- Drives one wheel of a 5 t rail cart from a cross shaft; there is one at each end of the shaft, so 100 a year.
- Mating gear: 35 teeth, module 4, 20° pressure angle, hardened, 40 mm wide. Shaft centres are 120 mm apart.
- Shaft seat: 35.04 mm diameter, 50.1 mm from shoulder to circlip, with a 10 x 8 x 45 mm key standing 3 mm proud.
- Measured from the shoulder, the mating gear lies from 11 to 51 mm.
- Torque: up to 448 N m, if this wheel does all the pulling, in both directions, at up to 37.5 rpm. Frequent reversals must not work the key loose.
- Grease lubrication in a closed case.

Centres and mate fix the tooth count: 2 x 120 / 4 - 35 = 25 teeth, on a 100 mm pitch circle. The width is 50 mm, which fills the seat between shoulder and circlip, holds the whole 45 mm key and overlaps the gear by 39 mm.

At peak the tooth force is 448 / 0.05 = 9.0 kN. With a form factor of 0.34 that bends the tooth with 8,960 / (39 x 4 x 0.34) = 169 MPa. Wear against a hardened mate is the harder demand, so I use 42CrMo4 with induction-hardened teeth.

The bore is ground to 35 mm and shrunk on the 35.04 mm seat. The shrink fit takes the reversals, and the key backs it up. The keyway reaches 20.8 mm from the axis and the tooth roots lie at 45 mm, so 24 mm of solid metal remains.

The blank is turned, hobbed and broached before hardening.

The model, in CadQuery:

```python
"""Pinion."""

import math
import cadquery as cq

MODULE = 4
PINION_TEETH = 25
BACKLASH = 0.25
TOOTH_ROOT = 1.7
PINION_W = 50
PINION_BORE = 35
PINION_KEY = (10, 8, 45, 5)
HUB_KEYWAY = 3.3


def spur(teeth):
    """Outline of a 20 degree involute gear, with a tooth on +x."""
    pitch, pressure = MODULE * teeth / 2, math.radians(20)
    base, tip, root = pitch * math.cos(pressure), pitch + MODULE, pitch - 1.25 * MODULE
    roll = lambda r: math.tan(a := math.acos(min(base / r, 1))) - a
    half = lambda r: (math.pi * MODULE - 2 * BACKLASH) / (4 * pitch) + roll(pitch) - roll(r)
    polar = lambda r, a: (r * math.cos(a), r * math.sin(a))
    foot = root + TOOTH_ROOT
    radii = [foot + (tip - foot) * k / 10 for k in range(11)]
    step, toe = 2 * math.pi / teeth, half(foot) + TOOTH_ROOT / root
    outline = cq.Workplane("XY").moveTo(*polar(root, -toe))
    for a in (k * step for k in range(teeth)):
        outline = (
            outline.radiusArc(polar(foot, a - half(foot)), TOOTH_ROOT)
            .spline([polar(r, a - half(r)) for r in radii[1:]], includeCurrent=True)
            .threePointArc(polar(tip, a), polar(tip, a + half(tip)))
            .spline([polar(r, a + half(r)) for r in radii[-2::-1]], includeCurrent=True)
            .radiusArc(polar(root, a + toe), TOOTH_ROOT)
            .threePointArc(polar(root, a + step / 2), polar(root, a + step - toe))
        )
    return outline.close()


# keyway on +x
keyway = cq.Workplane("XY").box(
    PINION_BORE / 2 + HUB_KEYWAY, PINION_KEY[0], PINION_W, centered=(False, True, False)
)

pinion = (
    spur(PINION_TEETH)
    .extrude(PINION_W)
    .faces(">Z")
    .workplane(origin=(0, 0, 0))
    .hole(PINION_BORE)
    .edges()
    .filter(lambda e: e.IsClosed())
    .chamfer(0.8)
    .cut(keyway)
)

result = pinion
```
